Please close the tip of a sensor sheath that stands in flowing gas. The sheath is a 316L tube, 3 mm outside and 2 mm inside, cut square; take its end face as datum.

Inside, a ceramic element 1.8 mm across rests on your part. Its end should be no more than 1 mm in from the datum, so that the sensing length stays near the pipe's middle. Outside, you may stand up to 2 mm beyond the datum, but no wider than the sheath.

The joint is permanent and must stay gas-tight at 24 bar and from -40 to 220 °C, in air, nitrogen, oxygen and natural gas. The heated sheath runs some tens of degrees hotter than the gas. Each meter has two sheaths, so we need 4,000 a year.

Gas pressure on a 3 mm end is only 2.4 MPa x 7.1 mm² = 17 N, so strength hardly matters. What matters is a sound weld on a very small part, and a cap that finds its own place.

It is turned from 316L bar, the sheath's own steel. The head is 3 mm across, flush with the tube, and 0.6 mm thick. It meets the tube's end face in a plain ring seam that can be laser welded from the side.

A spigot 1.8 mm across and 0.6 mm long enters the bore with 0.1 mm all round, and centres the cap while it is welded. Its end carries a 0.15 mm chamfer to start it in the tube. The element rests on the spigot, 0.6 mm in from the datum.

The model, in OpenSCAD:

```openscad
// Sheath cap.

$fn = 96;

SHEATH_D = 3;
SHEATH_WALL = 0.5;
CAP_T = 0.6;
SHEATH_BORE = SHEATH_D - 2 * SHEATH_WALL;
CAP_R = SHEATH_BORE / 2 - 0.1;
CAP_OUT = [
    [CAP_R - 0.15, CAP_T],
    [CAP_R, CAP_T - 0.15],
    [CAP_R, 0],
    [SHEATH_D / 2, 0],
    [SHEATH_D / 2, -CAP_T]
];

// An outline of [radius, height] turned about z.
module revolved(outline) {
    rotate_extrude()
        polygon(outline);
}

revolved(concat([[0, CAP_T]], CAP_OUT, [[0, -CAP_T]]));
```
